Outer skin of a two-slot toaster: top and both long sides. Datum: middle of the toaster, heights from the counter.
- End caps meet it at x ±181. They are 156 wide, from height 13 to 183, corner radius 13; side lips lie 0.65 inside that. Upper fixings at y ±30, height 165: 2.9 mm screws left, 4.4 mm studs right, each gripped by a U-shaped spring clip pushed over the edge of a 0.5 mm sheet.
- Lever arm passes the right end at y 0, up to height 169.
- Base: 2 mm plate, top at 13, slots 11 x 1.5 at x ±43 and ±129, y ±60.25.
- Bread throats 265 x 34, centred at x -11, y ±26, top at 179.5.
- Front light rings, 23, 18.5 and 18.5 mm, at x 156, heights 124, 92, 62; their wider flanges start 1.7 behind the face.
- Button carrier: side face at x 180.5, heights 45 to 141; 2.9 mm screws 10 behind the front, heights 58 and 128.
- Earth receptacle 4.8 x 0.5 at x 153, y 60.
- Hot air, damp cloths; 100,000 a year.

The skin is hot at the slots, wiped wet and touched, so I use brushed stainless 430, 0.5 mm thick, stamped flat and then bent round as one strip. Everything it has to hold on to is made from the same sheet.

Eight tabs go through the base's slots and fold behind it, which keeps the long sides from spreading. A flange at each end carries the spring clips for the caps' upper fixings, with clear holes of 3.3 mm for the screws and 5.2 mm for the studs, and is cut away in the middle for the lever arm. A third flange, on the front at the right, carries the button carrier. A small upright tab takes the earth receptacle.

The slots are cut 268 x 37.5 mm. Lips turned down 3 mm hide the cut edges and leave 266 x 35.5 mm, a little more than the throats below; they end 0.5 mm above them and stop short of the corners. The ring seats are embossed 1.2 mm deep, which with the sheet puts the ring flanges 1.7 mm behind the face. Narrow lands of about 1 mm part the seats.

The model, in FreeCAD:

```python
"""Wrap."""

import FreeCAD as App
import Part
from FreeCAD import Vector
from math import pi, sqrt

LENGTH, WIDTH, HEIGHT, CORNER, SKIN = 360, 156, 170, 13, 0.5
BOTTOM = 13  # underside of the wrap, top of the base plate
TOP = BOTTOM + HEIGHT
OPENING, WRAP_TABS, WRAP_TAB_W = 122, (-129, -43, 43, 129), 8  # between the wrap's lower edges, and their tabs through the base
SLOT_X, SLOT_Y, SLOT_L, SLOT_W, SLOT_R = -11, 26, 268, 37.5, 5
DISH, SLOT_LIP = 1.2, 3  # depth of the button seats and of the lips round the slots
SEAM_X = LENGTH / 2 + 2 * SKIN
PLASTIC = 2
TIE_Y = 30
TIE_Z = 165
TIE_W = 100
STUD_D = 4.4
EARTH_TAB_X = 153
BUTTON_X, BUTTON_Z = 156, (124, 92, 62)
LARGE, SMALL = (31, 23, 14, 10), (26.4, 18.5, 11.2, 8.5)
BUTTONS = list(zip(BUTTON_Z, (LARGE, SMALL, SMALL)))
CARRIER_Z, CARRIER_SCREWS, CARRIER_DEPTH, HEEL = (45, 141), (58, 128), 10, 26
CLEAR = 3.3
TAB_LEG = 3
SIDES = (-1, 1)
X, Y, Z = Vector(1, 0, 0), Vector(0, 1, 0), Vector(0, 0, 1)


def flange(at, out, fold, width, length, t):
    """A bend and its flat leg. at is the middle of the edge, on the face that the leg folds toward."""
    k = sqrt(0.5)
    side = out.cross(fold) * width

    def p(x, y):
        return at - side * 0.5 + out * x + fold * y

    profile = Part.Wire([
        Part.Arc(p(0, 0), p(t * k, t - t * k), p(t, t)).toShape(),
        Part.makePolygon([p(t, t), p(t, t + length), p(2 * t, t + length), p(2 * t, t)]),
        Part.Arc(p(2 * t, t), p(2 * t * k, t - 2 * t * k), p(0, -t)).toShape(),
        Part.makePolygon([p(0, -t), p(0, 0)]),
    ])
    return Part.Face(profile).extrude(side)


def block(at, out, fold, width, length, low, high):
    """A box that runs length along out and from low to high along fold, its width centred on at."""
    side = out.cross(fold) * width
    corners = [(0, low), (length, low), (length, high), (0, high), (0, low)]
    profile = Part.makePolygon([at - side * 0.5 + out * x + fold * y for x, y in corners])
    return Part.Face(profile).extrude(side)


def tab(at, out, fold, width, t, grip, folded):
    """A tab that passes through a plate of thickness grip and is folded over behind it."""
    stem = grip - t + (0 if folded else pi / 2 * 1.5 * t + TAB_LEG)
    lug = block(at, out, fold, width, stem, -t, 0)
    if folded:
        lug = lug.fuse(flange(at + out * stem, out, fold, width, TAB_LEG, t))
    return lug


def emboss(at, diameter, height):
    """The room that an emboss takes: its flat top lies height above the plane, its walls slope 45 degrees."""
    return Part.makeCone(diameter / 2 + height, diameter / 2, height, at, Y)


def rounded(box, axis, radius):
    """The box with its edges along axis rounded."""
    edges = [e for e in box.Edges if e.tangentAt(e.FirstParameter).cross(axis).Length < 1e-6]
    return box.makeFillet(radius, edges)


def outline(inset):
    """The body of the housing, so much inside the wrap's face."""
    box = Part.makeBox(
        2 * SEAM_X, WIDTH - 2 * inset, HEIGHT - 2 * inset,
        Vector(-SEAM_X, inset - WIDTH / 2, BOTTOM + inset),
    )
    return rounded(box, X, CORNER - inset)


folded = True

wrap = outline(0).cut(outline(SKIN))
wrap = wrap.cut(Part.makeBox(2 * SEAM_X, OPENING, 4, Vector(-SEAM_X, -OPENING / 2, BOTTOM - 2)))

ends = [(Vector(s * LENGTH / 2, 0, TOP - SKIN), X * s, -Z, TIE_W, TOP - TIE_Z + 3) for s in SIDES]  # flanges that hold the caps
ends += [(Vector(LENGTH / 2, SKIN - WIDTH / 2, sum(CARRIER_Z) / 2), X, Y, CARRIER_Z[1] - CARRIER_Z[0], HEEL - 2 * SKIN)]  # and the button carrier
for at, out, fold, width, length in ends:
    relief = block(at, out, fold, width + 3 * SKIN, 2, -1, 1)
    wrap = wrap.cut(relief).fuse(flange(at, out, fold, width, length, SKIN))

# room for the lever arm
arm = Part.makeBox(2 * SEAM_X, 20, 16, Vector(-SEAM_X, -10, TIE_Z - 8))
wrap = wrap.cut(rounded(arm, X, 3))

for s, hole in zip(SIDES, (CLEAR, STUD_D + 0.8)):
    for y in (-TIE_Y, TIE_Y):
        wrap = wrap.cut(Part.makeCylinder(hole / 2, SEAM_X, Vector(0, y, TIE_Z), X * s))
    for x in WRAP_TABS:  # folded under the base, they keep the sides from spreading
        wrap = wrap.fuse(flange(Vector(x, s * OPENING / 2, BOTTOM), Y * -s, -Z, WRAP_TAB_W, SKIN, SKIN))
        at = Vector(x, s * (OPENING / 2 - 2 * SKIN), BOTTOM - 2 * SKIN)
        wrap = wrap.fuse(tab(at, -Z, Y * -s, WRAP_TAB_W, SKIN, PLASTIC - 2 * SKIN, folded))

for z in CARRIER_SCREWS:
    wrap = wrap.cut(Part.makeCylinder(CLEAR / 2, 2, Vector(SEAM_X - 1, CARRIER_DEPTH - WIDTH / 2, z), X))
wrap = wrap.fuse(flange(Vector(EARTH_TAB_X, OPENING / 2, BOTTOM + SKIN), -Y, Z, 4.8, 10, SKIN))  # 4.8 x 0.5 push-on tab for the earth wire

for y in (-SLOT_Y, SLOT_Y):
    slot = Part.makeBox(SLOT_L, SLOT_W, SKIN, Vector(SLOT_X - SLOT_L / 2, y - SLOT_W / 2, TOP - SKIN))
    wrap = wrap.cut(rounded(slot, Z, SLOT_R))
    # the lips stop short of the slots' corners
    for out, across, along in [(X * s, SLOT_L, SLOT_W) for s in SIDES] + [(Y * s, SLOT_W, SLOT_L) for s in SIDES]:
        at = Vector(SLOT_X, y, TOP - SKIN) - out * (across / 2)
        wrap = wrap.fuse(flange(at, out, -Z, along - 2 * SLOT_R - 1, SLOT_LIP - 2 * SKIN, SKIN))

for z, (seat, *_) in BUTTONS:  # a narrow land parts the three seats
    wrap = wrap.fuse(emboss(Vector(BUTTON_X, SKIN - WIDTH / 2, z), seat, DISH))
    wrap = wrap.cut(emboss(Vector(BUTTON_X, -WIDTH / 2, z), seat, DISH))
for z, (_, ring, *_) in BUTTONS:
    wrap = wrap.cut(Part.makeCylinder(ring / 2 + 0.15, 3, Vector(BUTTON_X, -WIDTH / 2, z), Y))

result = wrap.removeSplitter()
Part.show(result)
```
